This is the measuring plunger of a dial gauge, 30,000 a year, sliding 10.5 mm in a 4.5 mm bush (y = −43.3 to −38.3) and a 3.8 mm guide (y = 20 to 24.6), with 0.01 to 0.03 mm of play; heights are from the dial's centre with the plunger at rest. It turns a 13-tooth pinion of module 0.3, 20°, shifted by +0.4 module, whose axis crosses 3.72 mm to the right at y = 6.81, and it stops inward against the guide's lower face. An M2.5×0.45 contact point with a stud of up to 5 mm seats at y = −56.8, a cap with the same thread at y = 26.1, and a cross pin with a 2.1 mm long M2×0.25 stud at y = 2 on the left, while damp hands push it home with 100 N or knock it sideways with 50 N, 7.5 mm below its foot.

It has to slide, carry teeth and resist rust, so it is 420 stainless, turned from hardened and tempered bar. Only the exposed plunger is induction hardened afterwards, which leaves the rack's pitch alone. Both running diameters are ground, to 4.49 and 3.79 mm.

The change of diameter is the inward stop: it sits at y = 9.5, which is 10.5 mm below the guide. A 3.5 mm relief lets the grinding wheel run out.

The rack is cut into a flat 1.95 mm from the axis, below the ground surface, so its teeth clear the bush when the spindle is pushed in from below. Its 16 gaps run from y = −5.9 to 9.2. The pinion uses −3.7 to 6.8, which leaves over two pitches at each end.

Both end threads are 6 mm deep. The cross hole stops 0.6 mm short of the rack's roots. A 50 N knock acts 21 mm below the bush: 1,050 N mm / 8.9 mm³ = 118 MPa.

The part in CadQuery (millimetres):

```python
"""Spindle, upright on the z axis: z here is the brief's y, from the dial's centre, and +x is to the right."""

from math import pi, radians, sqrt, tan
import cadquery as cq

LAPPED_PLAY = 0.01
SPINDLE_D, SPINDLE_FOOT, SPINDLE_TOP, EDGE = 4.5, -56.8, 26.1, 0.15
TAIL_D, STEP_Y, RELIEF_D, RELIEF_W = 3.8, 9.5, 3.5, 0.8  # the step to the thinner tail is the inward stop
STUD_D = 2.5
STUD_PITCH = 0.45
STUD_HOLE = 6
PIN_Y = 2
PIN_THREAD = 2
PIN_PITCH = 0.25
PIN_HOLE = 2.5
MODULE, PRESSURE, BACKLASH = 0.3, 20, 0.015  # module and backlash in mm, pressure angle in degrees
RACK_LINE, RACK_GAPS, RACK_LEAD, RACK_RUNOUT = 1.65, 16, 2.5, 0.5
RACK_GEAR, PINION, WHEEL = dict(teeth=13, shift=0.4, d=4.7), dict(teeth=12, shift=0.4, d=4.4), dict(teeth=42, shift=-0.4, d=12.95)
CENTRES = MODULE * (WHEEL["teeth"] + PINION["teeth"]) / 2
ARBOR_X = RACK_LINE + MODULE * (RACK_GEAR["teeth"] / 2 + RACK_GEAR["shift"])
ARBOR_Y = sqrt(CENTRES**2 - (CENTRES - ARBOR_X)**2)
RACK_PITCH, RACK_FLAT, RACK_DEPTH = pi * MODULE, RACK_LINE + MODULE, 2.25 * MODULE
RACK_TOP = ARBOR_Y + RACK_LEAD * RACK_PITCH
RACK_FOOT = RACK_TOP - RACK_GAPS * RACK_PITCH


def turn(*points):
    """Revolves a half section, given as (diameter, z), about the z axis."""
    return cq.Workplane("XZ").polyline([(d / 2, z) for d, z in points]).close().revolve(360, (0, 0, 0), (0, 1, 0))


def core_depth(pitch, depth):
    """How deep a blind thread is drilled."""
    return depth + 1.6 * pitch


def tapped_hole(d, pitch, depth, point=140):
    """A blind thread down from z = 0, over its core hole and the drill's point."""
    core, floor = d - pitch, -core_depth(pitch, depth)
    return turn((0, 0), (d, 0), (d, -depth), (core, -depth), (core, floor), (0, floor - core / 2 / tan(radians(point / 2))))


body, slope = SPINDLE_D - LAPPED_PLAY, tan(radians(PRESSURE))
mouth = (RACK_PITCH / 2 + BACKLASH) / 2 + MODULE * slope
floor = mouth - RACK_DEPTH * slope

spindle = (
    cq.Workplane("XY", origin=(0, 0, SPINDLE_FOOT))
    .circle(body / 2).extrude(STEP_Y - SPINDLE_FOOT)
    .faces(">Z").workplane().circle(RELIEF_D / 2).extrude(RELIEF_W)
    .faces(">Z").workplane().circle((TAIL_D - LAPPED_PLAY) / 2).extrude(SPINDLE_TOP - STEP_Y - RELIEF_W)
    .faces("<Z or >Z").edges().chamfer(EDGE)
)

# the rack: a flat with the tooth gaps below it
profile = [(RACK_FLAT + 1, RACK_FOOT - RACK_RUNOUT), (RACK_FLAT, RACK_FOOT - RACK_RUNOUT)]
for i in range(RACK_GAPS):
    z = RACK_FOOT + (i + 0.5) * RACK_PITCH
    profile += [
        (RACK_FLAT, z - mouth),
        (RACK_FLAT - RACK_DEPTH, z - floor),
        (RACK_FLAT - RACK_DEPTH, z + floor),
        (RACK_FLAT, z + mouth),
    ]
profile += [(RACK_FLAT, RACK_TOP + RACK_RUNOUT), (RACK_FLAT + 1, RACK_TOP + RACK_RUNOUT)]
rack = cq.Workplane("XZ").polyline(profile).close().extrude(SPINDLE_D, both=True)

end_thread, pin_thread = tapped_hole(STUD_D, STUD_PITCH, STUD_HOLE), tapped_hole(PIN_THREAD, PIN_PITCH, PIN_HOLE, 180)

result = (
    spindle.cut(rack)
    .cut(end_thread.translate((0, 0, SPINDLE_TOP)))
    .cut(end_thread.rotate((0, 0, 0), (1, 0, 0), 180).translate((0, 0, SPINDLE_FOOT)))
    .cut(pin_thread.rotate((0, 0, 0), (0, 1, 0), -90).translate((-body / 2, 0, PIN_Y)))
)
```
